The scrub pad of a floor cleaner is driven round a 2.5 mm orbit at 2,200 rpm, and this weight turns with the shaft to balance it together with a half ring that hangs below. With the shaft axis as datum and +y toward the orbit's offset, it fits round a 32 mm collar centred at y = 2.5, under a flange with two M6 threads at x = ±25, y = 2.5; the half ring's top face lies 10 mm below that flange, with M6 threads at x = ±53, y = -18, and the ring pulls toward -y. The weight must bring about 12,000 g mm toward +y and stay inside a radius of 71 mm, where fixed ribs begin, and it works in damp air; 100 a year.

The balance needs mass far out on one side, so the part is a heavy flat plate. I laser-cut it from 10 mm S235, which fills the space between flange and half ring.

The outline is a circle of 69 mm radius, 2 mm inside the limit, cut straight at y = 63 and y = -28. The short side toward -y is what moves the centre of mass; its first moment is about 150,000 mm³ × 10 mm × 0.00785 g/mm³ = 12,000 g mm. The short side still reaches far enough to hold the half ring's screws.

The hole is 32.2 mm, so the collar centres the plate. Two screws go up into the flange and two go down into the ring. All four are countersunk, so no heads stand out at 2,200 rpm. Zinc plating keeps off rust and adds little weight.

The part in OpenSCAD (millimetres):

```openscad
// Counterweight.

$fn = 256;

FAR = 900;  // reach of a through cut
CLEAR_M6 = 6.6;  // ISO 273 clearance hole
eps = 0.01;

THROW = 2.5;
COLLAR_D = 32;
WEIGHT_T = 10;
WEIGHT_R = 69;
WEIGHT_YS = [-28, 63];
WEIGHT_SCREWS = [[25, THROW], [-25, THROW]];
HALF_RING_SCREWS = [[53, -18], [-53, -18]];
PAD_SINK = 13.44;  // ISO 10642 M6

// Through hole with a 90 degree countersink, going down from a face at z = 0.
module countersunk_hole(d, sink_d) {
    translate([0, 0, -WEIGHT_T - eps])
        cylinder(d = d, h = WEIGHT_T + 2 * eps);
    sink = (sink_d - d) / 2;
    translate([0, 0, -sink])
        cylinder(r1 = d / 2, r2 = sink_d / 2 + eps, h = sink + eps);
}

module weight_profile() {
    difference() {
        intersection() {
            circle(WEIGHT_R);
            translate([-FAR, WEIGHT_YS[0]])
                square([2 * FAR, WEIGHT_YS[1] - WEIGHT_YS[0]]);
        }
        translate([0, THROW])
            circle(d = COLLAR_D + 0.2);
    }
}

module weight() {
    difference() {
        linear_extrude(WEIGHT_T)
            weight_profile();

        for (p = WEIGHT_SCREWS)
            translate([p[0], p[1], 0])
                rotate([180, 0, 0])
                    countersunk_hole(CLEAR_M6, PAD_SINK);

        for (p = HALF_RING_SCREWS)
            translate([p[0], p[1], WEIGHT_T])
                countersunk_hole(CLEAR_M6, PAD_SINK);
    }
}

weight();
```
